At the top of a lift, an 08B chain turns over an idler wheel held between two 5 mm side plates, 24 mm apart and 82 mm wide at the top. This part ties the two plates together and hangs them from two M8 screws, 44 mm apart on the plates' midline, which come down through the mast's cap and are turned to tension the chain. Each of the chain's two strands pulls with up to 1,800 N at peak, and the chain runs to 36.4 mm above the wheel's axis; 150 a year, indoors.

Both strands together pull 3,600 N, so each screw carries 1,800 N. Over the 36.6 mm² of an M8 thread that is 49 MPa, and two plain screws will do.

The part is a flat bar of S235, 70 x 24 x 10 mm, laser-cut, tapped and zinc plated with its side plates. The width of 24 mm sets the gap between the plates, so no spacer is needed. The length stays 6 mm short of the plates at each end, which leaves a corner for the weld.

The thickness comes from the thread: 10 mm lets an M8 screw bite over more than its own diameter. The threads are in the bar itself, so turning the screws from above draws the wheel up, and nobody has to hold a nut inside the mast.

CAD program (OpenSCAD, mm):

```openscad
// Idler bridge. Two screws draw it up toward the cap and tension the chain.

$fn = 96;

FORK_GAP = 24;
BRIDGE_L = 82;
BRIDGE_T = 10;
TENSION_X = 22;
SIDES = [-1, 1];  // left, right

length = BRIDGE_L - 12;
width = FORK_GAP;
t = BRIDGE_T;
hole = 8;
centres = [for (s = SIDES) [s * TENSION_X, 0]];

module holes(d, centres) {
    for (c = centres)
        translate(c) circle(d = d);
}

linear_extrude(height = t)
    difference() {
        square([length, width], center = true);
        holes(hole, centres);
    }
```
